- Lower half of a swivelling drum that holds the wheels of a floor mopping robot. Datum: floor and swivel axis, in mm.
- Upper half: 62 across, joint at z 16. Two bosses, 5.5 across, reach 1.5 below the joint at (0, ±21) and take 2.6 x 8 screws from below.
- Axle: 3 across, along x at z 16, in bearings split at the joint, |x| 12.8 to 15.
- Crown gear on the axle: 21 across, between x -12.6 and 12.75. The upper half alone must set its end play.
- Tyres: 32 x 7 at x ±20; wheel hubs begin at |x| 15.7.
- The drum turns in a well of 64.
- It passes over floor strips 3 high, through lint and hair.
- The tyres push the axle sideways with 3.2 N; when the robot is lifted, the wheels hang in the cap.
- 50,000 a year.

Half of each axle bearing lies in this part, so I mould it in nylon, which runs greased on steel.

The bottom lies at z 3.5, which clears a 3 mm strip by 0.5 mm. Two slots of 9 x 27 mm let the tyres through with 1 mm at each side. Lint will come in there, so a box closes round the crown gear, and only the axle passes through its side walls.

Those walls stand back by 0.15 mm at the joint, so the gear touches only the upper half and its end play doesn't depend on how the halves meet. The half bores are 3.15 mm.

The upper half's bosses enter sockets of 5.7 mm, which line up the bearing halves before the screws pull tight. The screw heads sit deep in counterbores, clear of the floor. The drum's walls are 1.6 mm, and the lower edge is rounded by 1.5 mm.

The part in CadQuery (millimetres):

```python
"""Turret cap. The turret's two bosses enter its sockets, and set the half bearings to each other. Its walls stand back from the crown gear."""

import cadquery as cq

DRAFT = 1
WALL = 1.8
CLEAR_D = 2.9
BOSS_D = 5.5
AXLE_D = 3
RUN_PLAY = 0.15
TYRE_D = 32
TYRE_W = 7
TRACK = 40
AXLE_Z = TYRE_D / 2
TURRET_D = 62
TURRET_WALL = 1.6
TURRET_BOTTOM = 3.5
CASE_X, CASE_Y, JOURNAL_L, CAP_RELIEF = 15, 12.8, 2.2, 0.15
SPIGOT = 1.5
TURRET_SCREWS = [(0, 21), (0, -21)]


def level(z):
    return cq.Workplane("XY", origin=(0, 0, z))


def turned(*outline):
    """A body of revolution about z, from its corners (radius, z)."""
    return cq.Workplane("XZ").polyline(outline).close().revolve(360, (0, 0, 0), (0, 1, 0))


def rounded(length, width, radius, centres=((0, 0),)):
    return cq.Sketch().push(list(centres)).rect(length, width).reset().vertices().fillet(radius)


def turret_shell(end, relief=0):
    """The lower half of the drum, from the axle's level down to end, with the walls of the closed gear case and the slots for the wheels."""
    inside = end + TURRET_WALL
    half = (
        level(AXLE_Z)
        .circle(TURRET_D / 2)
        .extrude(end - AXLE_Z, taper=DRAFT)
        .edges("<Z")
        .fillet(1.5)
    )
    case = (
        level(AXLE_Z)
        .placeSketch(rounded(2 * CASE_X, 2 * CASE_Y, 2.5))
        .extrude(inside - AXLE_Z, taper=-0.6)
    )
    cavity = (
        level(AXLE_Z)
        .circle(TURRET_D / 2 - TURRET_WALL)
        .extrude(inside - AXLE_Z, taper=0.6)
        .cut(case)
    )
    gear_room = (
        level(AXLE_Z)
        .placeSketch(rounded(2 * (CASE_X - JOURNAL_L + relief), 2 * (CASE_Y - TURRET_WALL), 1))
        .extrude(inside - AXLE_Z, taper=0.6)
    )
    wheel_slots = (
        level(inside)
        .placeSketch(rounded(TYRE_W + 2, 27, 1.5, [(TRACK / 2, 0), (-TRACK / 2, 0)]))
        .extrude(end - inside)
    )
    axle = (
        cq.Workplane("YZ", origin=(0, 0, AXLE_Z))
        .circle((AXLE_D + RUN_PLAY) / 2)
        .extrude(CASE_X + 1, both=True)
    )
    return half.cut(cavity).cut(gear_room).cut(wheel_slots).cut(axle)


CAP_SEAT_Z = AXLE_Z - SPIGOT - 0.1 - WALL


def cap_counterbore():
    r = 2.9
    return turned((0, TURRET_BOTTOM), (r + 0.15, TURRET_BOTTOM), (r, CAP_SEAT_Z), (0, CAP_SEAT_Z))


socket = BOSS_D / 2 + 0.1
socket_post = turned(
    (0, TURRET_BOTTOM), (4.6, TURRET_BOTTOM), (4.4, AXLE_Z), (socket + 0.3, AXLE_Z), (socket, AXLE_Z - 0.3),
    (socket, CAP_SEAT_Z + WALL), (0, CAP_SEAT_Z + WALL),
)

cap = turret_shell(TURRET_BOTTOM, CAP_RELIEF)
for x, y in TURRET_SCREWS:
    cap = (
        cap.union(socket_post.translate((x, y, 0)))
        .cut(cap_counterbore().translate((x, y, 0)))
        .cut(cq.Workplane("XY").center(x, y).circle(CLEAR_D / 2).extrude(AXLE_Z))
    )

result = cap
```
